Make the face of a horizontal sundial for 50 degrees north, reading 04:00 to 20:00 by quarter hours, 300 a year. From its centre: the shadow comes from the two edges of a blade 1.2 mm thick, standing on the north-south line, whose slope meets the plate's surface 8.7 mm south. The blade's two hinge lugs have tenons 1.5 mm long and 1.8 mm wide, 9 mm south and 4.4 mm north, staked beneath; a push on the blade can pull either up with 42 N. A spring 4 mm wide slides on the surface between 10.8 mm south and 6.2 mm north. Four 1.6 mm screws on a 38.5 mm square hold the plate to a wooden platform 46.6 mm square. Below lies a compass, whose needle is read 14.5 mm from the centre, up to 20 degrees either side of south, and whose north mark has barbs 7 mm north and 3.5 mm out.

The compass must be read through the face, so the plate is pierced by three windows inside a 31 mm circle. The south one opens 29° either side of south, and the northern pair shows the barbs. What remains is a T-shaped bridge, its noon arm 4 mm wide to match the spring.

It is half-hard C260 brass, 1.5 mm thick, engraved and cut by laser from one zero so that scale and mortises agree, then polished. At the northern mortise 2.05 mm of width is left. With the arm simply supported over 16.3 mm, 42 N gives about 190 MPa there. Half-hard sheet yields at about 350 MPa; annealed sheet, at 150 MPa or less, would bend.

The lines follow tan A = sin 50° × tan(hour angle). They start from the blade's western or eastern edge, whichever casts the shadow, so noon is a pair of lines 1.2 mm apart. Hours, halves and quarters differ in length.

Screw holes are 2 mm, to let the wood move. The plate is 47 mm square and overhangs the platform by 0.2 mm.

The part in CadQuery (millimetres):

```python
"""Hour plate."""

from math import atan2, copysign, cos, radians, sin, sqrt
import cadquery as cq

LATITUDE = 50
WELL_D = 31
PLATE, PLATE_T, PLATE_R = 47, 1.5, 0.5
PLATE_EDGE_R = 0.3  # the upper edge is eased in polishing
SCREW_PITCH = 38.5
SCREW_HOLE_D = 2  # leaves the wood room to move
WINDOW_R = WELL_D / 2
BRIDGE_W = 4  # the noon arm; leaf and lugs are as wide
ARM_SOUTH, ARM_NORTH, NOSE_X = -9.4, -7, -11.2  # edges of the cross arms, end of the noon arm
RIM_ANGLES = (24, 115, 151)  # where the arms' scallops meet the ring
FLARE_X, FLARE_CUSP, FLARE_R = 9.3, (10.2, 2.3), 3.4  # north end of the noon arm
NORTH_SCALLOP = [(ARM_NORTH, 13.2), (ARM_NORTH, 10.2, 1.5)]
SOUTH_SCALLOP = [(ARM_SOUTH, 7.5), (-10, 7.8), (-10.3, 9), (-12.6, 8.5, 1.2)]
ROOT_X = -8.7  # the style and the hour lines start here
LINE_W, LINE_DEPTH = 0.2, 0.3
BORDER_R, RING_R = (16.1, 16.7), 23
HALF_R, QUARTER_R = 19.5, 21.3  # inner ends of the ticks
HOURS = 8  # on each side of noon
SCROLL_ANGLE, TICK_RING_ANGLE = 170, 155  # where the two outer circles end
SCROLL = [(-17.2, 3, 2.8), (-17.2, 7.2, 7), (-20.7, 7, 1.9), (-21.2, 4.3, 6), (-18.7, 4.4, 1.3)]
LUG_T, LUG_X = 1.5, (-9, 4.4)
TENON_W, MORTISE_PLAY = 1.8, 0.15
BLADE_T = 1.2


def polar(r, angle):
    return r * cos(radians(angle)), r * sin(radians(angle))


def chain(points):
    """Edges through the points; a third number is the radius of the arc that ends there, + anticlockwise."""
    line = cq.Workplane("XY").moveTo(*points[0])
    for x, y, *r in points[1:]:
        line = line.radiusArc((x, y), -r[0]) if r else line.lineTo(x, y)
    return line


def both_sides(half):
    """The points of a half outline, followed by their mirror image in the x axis."""
    arcs = [()] + [p[2:] for p in half[:0:-1]]
    return half + [(p[0], -p[1], *r) for p, r in zip(half[::-1], arcs) if p[1]]


def hour_line(hour, inner_r):
    """The shadow's edge at so many hours before noon; from six to noon the blade's western edge casts it, before six the eastern."""
    angle = atan2(sin(radians(LATITUDE)) * sin(radians(15 * hour)), cos(radians(15 * hour)))
    root, way = cq.Vector(ROOT_X, copysign(BLADE_T / 2, 6 - hour)), cq.Vector(cos(angle), sin(angle))
    along = root.dot(way)
    return cq.Edge.makeLine(*[root + way * (sqrt(r**2 - root.Length**2 + along**2) - along) for r in (inner_r, RING_R)])


def groove(edges):
    """A cut of the lines' width and depth along connected edges, with square ends and mitred corners."""
    up = cq.Vector(0, 0, 1)
    starts, ends = [[edge.tangentAt(t) for edge in edges] for t in (0, 1)]
    points = [edge.positionAt(0) for edge in edges] + [edges[-1].positionAt(1)]
    mitres = [
        up.cross(a + b) * (LINE_W / 2 / (1 + a.dot(b))) for a, b in zip(starts[:1] + ends, starts + ends[-1:])
    ]
    left = [p + m for p, m in zip(points, mitres)]
    right = [p - m for p, m in zip(points, mitres)]

    def draw(outline, edge, side, end):
        if edge.geomType() == "LINE":
            return outline.lineTo(end.x, end.y)
        middle = edge.positionAt(0.5) + up.cross(edge.tangentAt(0.5)) * (side * LINE_W / 2)
        return outline.threePointArc(middle, end)

    outline = cq.Workplane("XY", origin=(0, 0, PLATE_T)).moveTo(left[0].x, left[0].y)
    for edge, end in zip(edges, left[1:]):
        outline = draw(outline, edge, 1, end)
    outline = outline.lineTo(right[-1].x, right[-1].y)
    for edge, end in zip(edges[::-1], right[-2::-1]):
        outline = draw(outline, edge, -1, end)
    return outline.close().extrude(-LINE_DEPTH).val()


def dial_lines():
    """Hour lines, half and quarter ticks, and the circles that bound them; the afternoon mirrors the morning."""
    tick_r = (BORDER_R[1], QUARTER_R, HALF_R, QUARTER_R)
    morning = [groove([hour_line(q / 4, tick_r[q % 4])]) for q in range(4 * HOURS + 1)]
    tick_ring = chain([(QUARTER_R, 0), (*polar(QUARTER_R, TICK_RING_ANGLE), QUARTER_R)])
    ring = chain([(RING_R, 0), (*polar(RING_R, SCROLL_ANGLE), RING_R), *SCROLL])
    morning += [groove(line.ctx.popPendingEdges()) for line in (tick_ring, ring)]
    borders = [
        cq.Workplane("XY", origin=(0, 0, PLATE_T))
        .circle(r + LINE_W / 2)
        .circle(r - LINE_W / 2)
        .extrude(-LINE_DEPTH)
        .val()
        for r in BORDER_R
    ]
    return cq.Workplane("XY").newObject(morning + [line.mirror("XZ") for line in morning] + borders)


def windows():
    edge = BRIDGE_W / 2
    rim = [polar(WINDOW_R, angle) for angle in RIM_ANGLES]
    north = chain([(ARM_NORTH, edge), (FLARE_X, edge), FLARE_CUSP, (*rim[0], FLARE_R), (*rim[1], WINDOW_R), *NORTH_SCALLOP])
    south = chain(both_sides([(NOSE_X, edge), (ARM_SOUTH, edge), *SOUTH_SCALLOP, rim[2], (-WINDOW_R, 0, WINDOW_R)]))
    north, south = [window.close().extrude(PLATE_T) for window in (north, south)]
    return north, north.mirror("XZ"), south


plate = (
    cq.Workplane("XY")
    .rect(PLATE, PLATE)
    .extrude(PLATE_T)
    .edges("|Z")
    .fillet(PLATE_R)
    .faces(">Z")
    .edges()
    .fillet(PLATE_EDGE_R)
    .faces(">Z")
    .workplane(origin=(0, 0, 0))
    .rarray(SCREW_PITCH, SCREW_PITCH, 2, 2)
    .hole(SCREW_HOLE_D)
    .pushPoints([(x, 0) for x in LUG_X])
    .rect(LUG_T + MORTISE_PLAY, TENON_W + MORTISE_PLAY)
    .cutThruAll()
)
for window in windows():
    plate = plate.cut(window)

result = plate.cut(dial_lines())
```
